Design the tail of a blown motor: it holds the cooling fan and lets air in. Datum is the rear end of the air jacket, on the axis.

The jacket is 224 mm square with corners on a 132 radius and walls of at least 3. It has M5 threads at ±104 across and ±70.5 up. The fan is 172 across and 51 long, weighs 1 kg, has a 148 bore and M4 threads on a 162 circle at 45°, and draws air from behind; its blades start 5.5 inside the inlet face, and its turning hub, 76 across, 3 inside. Its outlet has a wire guard 3 mm thick. A resolver cover reaches 20 behind the datum, and the air needs about 14 mm between it and the guard. We have 135 mm behind the datum.

The jacket's roof has a slot 98 wide that stays open for 18 mm ahead of the datum and would leak air. A 15 mm cable plug hangs in it, 28 right of centre seen from the rear and 8 ahead of the datum. Keep fingers out. 10,000 a year.

Stacking the lengths gives the depth: 20 for the resolver cover, 14 for air, 3 for the guard, 51 for the fan, 15 for the collar under it and 3 for the rear wall make 106 mm, within the 135.

A grille, a domed wall and screw seats in one piece suit die casting, in A380 with 3 mm walls, about 2.3 where the flats round into the tail, and 1.5° of draft, about 1° in the channels. The mouth matches the jacket and the body narrows toward the tail. Four channels in the sides let a straight key reach the M5 screws, which bear on 9 mm ears.

The grille has four rings of slots inside the fan's 148 mm bore. They are 8 mm wide inside and about 7.5 outside, and leave about 9,000 mm² for air. The fan is screwed on from outside.

The grille alone does not keep fingertips off the fan. Behind slots of 6 to 8 mm ISO 13857 asks for 20 mm to moving parts. With the fan flat on the rear wall, the blades would start 5.5 + 3 = 8.5 mm from the outside, the turning hub behind the innermost slots 3 + 3 = 6 mm. So the fan stands on a cast collar 15 mm high round the grille. That puts the blades at 23.5 mm and the hub at 21 mm, with 1 mm to spare for tolerances. Four bosses on the collar take M4 screws 25 mm long, which leave 25 - 3 - 15 = 7 mm for the fan's threads.

Two tongues reach 17 mm forward and shut the roof slot. A 17 mm gap between them clears the cable plug by 1 mm at each side. Behind the plug a plain mouth would leave only 8 - 7.5 = 0.5 mm, less than the parts can shift in their screw holes, so the mouth has a notch there, 17 mm wide and 1 mm deep, which leaves 1.5 mm.

The part in build123d (millimetres):

```python
"""Fan cowl. Its mouth lies on z = 0."""

import math
from build123d import *

DRAFT, PIN_DRAFT = 1.5, 3  # die castings and their holes
CLEAR = {3: 3.4, 4: 4.5, 5: 5.5, 6: 6.6, 8: 9, 10: 11}  # ISO 273 medium
SHROUD_X = -135
SHROUD_L = 148
SHROUD = 224
SHROUD_R = 132
COWL_L, COWL_STRAIGHT, COWL_TAIL_R, COWL_TAIL_HALF, COWL_ROUND, COWL_FLAT_ROUND, COWL_WALL = 106, 21, 97, 101, 24, 14, 3
COWL_SCREW = (104, 70.5)
COWL_EAR = 9
CHANNEL_W = 13
GRILLE_R, GRILLE_PITCH, GRILLE_RINGS, GRILLE_SLOT, GRILLE_SPOKES, GRILLE_SPOKE_W = 34.5, 10.5, 4, 8, 8, 4
FAN_D = 172
FAN_PCD = 162
FAN_COLLAR_D, FAN_COLLAR_H, FAN_BOSS_D = 149, 15, 12  # holds the fan out of a finger's reach; bore and bosses at the root
BOX_X = -238
NECK_L = 54
NECK_W = 96
NECK_PLAY = 1
FAN_SOCKET_AT = (-37, -28)
FAN_PLUG_RING = 15
PLUG_NOTCH = 1
COWL_X = SHROUD_X - SHROUD_L


def tan(degrees):
    return math.tan(math.radians(degrees))


def polar(r, degrees):
    return r * math.cos(math.radians(degrees)), r * math.sin(math.radians(degrees))


def circle_of(r, count, first=45):
    return [polar(r, first + 360 / count * k) for k in range(count)]


def corners(x, y):
    return [(x, y), (-x, y), (-x, -y), (x, -y)]


FAN_SCREWS = circle_of(FAN_PCD / 2, 4)


def polygon(points, plane=Plane.XY):
    """A closed outline; a third number rounds that corner."""
    with BuildSketch(plane) as outline:
        with BuildLine():
            Polyline(*[p[:2] for p in points], close=True)
        make_face()
        for p in points:
            if len(p) > 2:
                fillet(outline.vertices().sort_by_distance((p[0], p[1], 0))[0], p[2])
    return outline.sketch


def section(*points):
    """Half of a round piece, as radius and z."""
    return polygon(points, Plane.XZ)


def cored(d, tip, root):
    """A cast hole along z, d across at its tip and drafted toward its root."""
    with BuildPart() as pin:
        revolve(section((0, tip), (d / 2, tip), (d / 2 + abs(root - tip) * tan(PIN_DRAFT), root), (0, root)), Axis.Z)
    return pin.part


def cowl_hole():
    return cored(CLEAR[5], -COWL_EAR, 0)


def cowl_side(mouth, tail, edge, inset, plane):
    """Half of the cowl's outline: straight from the mouth, then in an arc to the tail."""
    knee, end = (mouth - inset - COWL_STRAIGHT * tan(DRAFT), -COWL_STRAIGHT), (tail - inset / 2, inset - COWL_L)
    with BuildSketch(plane) as side:
        with BuildLine():
            wall = Line((mouth - inset, 0), knee)
            TangentArc(knee, end, tangent=wall % 1)
            Polyline(end, (0, end[1]), (0, 0), (mouth - inset, 0))
        make_face()
        fillet(side.vertices().sort_by_distance((*end, 0))[0], edge - inset)
    return side.sketch


def cowl_body(inset):
    """A dome with four flats and four channels for the screws."""
    with BuildPart() as body:
        revolve(cowl_side(SHROUD_R, COWL_TAIL_R, COWL_ROUND, inset, Plane.XZ), Axis.Z)
        for plane, across in ((Plane.XZ, Plane.YZ), (Plane.YZ, Plane.XZ)):
            with BuildPart(mode=Mode.INTERSECT):
                extrude(cowl_side(SHROUD / 2, COWL_TAIL_HALF, COWL_FLAT_ROUND, inset, plane), SHROUD, both=True)
                mirror(about=across)
        for x, y in corners(*COWL_SCREW):
            with BuildSketch(Plane.XY.offset(0 if inset else -COWL_EAR)):
                with Locations((x + math.copysign(CHANNEL_W, x), y)):
                    SlotCenterToCenter(2 * CHANNEL_W, CHANNEL_W + 2 * inset)
            with BuildSketch(Plane.XY.offset(-COWL_L)):
                with Locations((x + math.copysign(CHANNEL_W, x), y)):
                    SlotCenterToCenter(2 * CHANNEL_W, CHANNEL_W + 2 * inset + 2 * COWL_L * tan(1))
            loft(ruled=True, mode=Mode.SUBTRACT)
    return body.part


def grille():
    with BuildSketch() as slots:
        for ring in reversed(range(GRILLE_RINGS)):
            Circle(GRILLE_R + ring * GRILLE_PITCH + GRILLE_SLOT)
            Circle(GRILLE_R + ring * GRILLE_PITCH, mode=Mode.SUBTRACT)
        with PolarLocations(FAN_D / 4, GRILLE_SPOKES):
            Rectangle(FAN_D / 2, GRILLE_SPOKE_W, mode=Mode.SUBTRACT)
        fillet(slots.vertices(), 1.5)
        with Locations(*FAN_SCREWS):
            Circle(CLEAR[4] / 2 + 0.2)
    return slots.sketch


with BuildPart() as cowl:
    add(cowl_body(0))
    add(cowl_body(COWL_WALL), mode=Mode.SUBTRACT)
    # the fan's collar and its screw bosses, rooted in the rear wall
    root, seat, r = COWL_WALL / 2 - COWL_L, COWL_WALL - COWL_L + FAN_COLLAR_H, FAN_COLLAR_D / 2
    lean = (seat - root) * tan(DRAFT)
    revolve(section((r, root), (r + COWL_WALL + lean, root), (r + COWL_WALL, seat), (r + lean, seat)), Axis.Z)
    with BuildSketch(Plane.XY.offset(root)):
        with Locations(*FAN_SCREWS):
            Circle(FAN_BOSS_D / 2)
    extrude(amount=seat - root, taper=DRAFT)
    with BuildSketch(Plane.XY.offset(COWL_WALL - COWL_L)):
        add(grille())
    extrude(amount=-COWL_WALL, taper=5, mode=Mode.SUBTRACT)
    with Locations(*FAN_SCREWS):  # the grille's screw holes go on through the bosses
        add(cored(CLEAR[4] + 0.4, COWL_WALL - COWL_L, seat), mode=Mode.SUBTRACT)
    with Locations(*corners(*COWL_SCREW)):
        add(cowl_hole(), mode=Mode.SUBTRACT)
    with BuildSketch():  # two tongues shut the slot in the jacket's roof, beside the cable plug
        with Locations((0, (SHROUD - COWL_WALL) / 2)):
            Rectangle(NECK_W, COWL_WALL)
            with Locations((FAN_SOCKET_AT[1], 0)):
                Rectangle(FAN_PLUG_RING + 2 * NECK_PLAY, COWL_WALL, mode=Mode.SUBTRACT)
    extrude(amount=BOX_X - NECK_L / 2 - NECK_PLAY - COWL_X, taper=DRAFT)
    with BuildSketch():  # a notch in the mouth, behind the cable plug
        with Locations((FAN_SOCKET_AT[1], (SHROUD - COWL_WALL) / 2)):
            Rectangle(FAN_PLUG_RING + 2 * NECK_PLAY, 3 * COWL_WALL)
    extrude(amount=-PLUG_NOTCH, taper=DRAFT, mode=Mode.SUBTRACT)

result = cowl.part
```
